- Ties the two sides of a small vehicle's welded frame together; five per vehicle, 100 a year.
- Both ends are welded to the vertical faces of 50 mm square tubes, 1,400 mm apart. The tubes' corners have a radius of 5 mm, so each face is flat over only 40 mm.
- Worst place: a castor's bearing tower is welded between two of these members, whose centre lines are 220 mm apart. When the castor hits a kerb, one member takes 20 kN vertically, 100 mm from its end.
- One of the five also sits under two outrigger supports. A sheet web welded below it carries that load.
- Brackets and sheet are welded to its sides and top, and sheet to the underside of one of the five, so all these must be flat.
- Outdoors, in mud and rain.

The kerb load decides the section. Taken as a beam supported at its ends, the member sees 20 kN × 0.1 m × 1.3 / 1.4 = 1.86 kN m. A 50 × 50 × 3 square tube has a section modulus of about 7.8 cm³, so it bends with 240 MPa. That rules out S235 and leaves a third in hand in S355.

The 50 mm section matches the tubes at its ends, so the welds run all round. Two of the four walls at each end land on a tube's rounded corners; the groove there is filled with weld. Flat sides take sheet and brackets without packing.

It is sawn square to 1,400 mm, with no holes or machining. It's painted with the finished frame, which also covers the weld zones.

The part in build123d (millimetres):

```python
"""Cross member."""

from math import radians, tan
from build123d import *

Z = Vector(0, 0, 1)
HALF = 750
TUBE, TUBE_WALL, TUBE_R = 50, 3, 5
INNER = HALF - TUBE


def rectangle(width, height, radius=0):
    with BuildSketch() as sketch:
        RectangleRounded(width, height, radius) if radius else Rectangle(width, height)
    return sketch.sketch


def hollow_section(length, width=TUBE, height=TUBE, wall=TUBE_WALL, radius=TUBE_R, start=0, end=0):
    """Box section along z, its ends mitred toward x by so many degrees."""
    spare = width if start or end else 0
    extrude(Pos(0, 0, -spare) * (rectangle(width, height, radius) - rectangle(width - 2 * wall, height - 2 * wall, radius - wall)), length + 2 * spare, dir=Z)
    if spare:
        split(bisect_by=Plane((0, 0, 0), z_dir=(-tan(radians(start)), 0, 1)), keep=Keep.TOP)
        split(bisect_by=Plane((0, 0, length), z_dir=(-tan(radians(end)), 0, 1)), keep=Keep.BOTTOM)


with BuildPart() as part:
    hollow_section(2 * INNER)

result = part.part
```
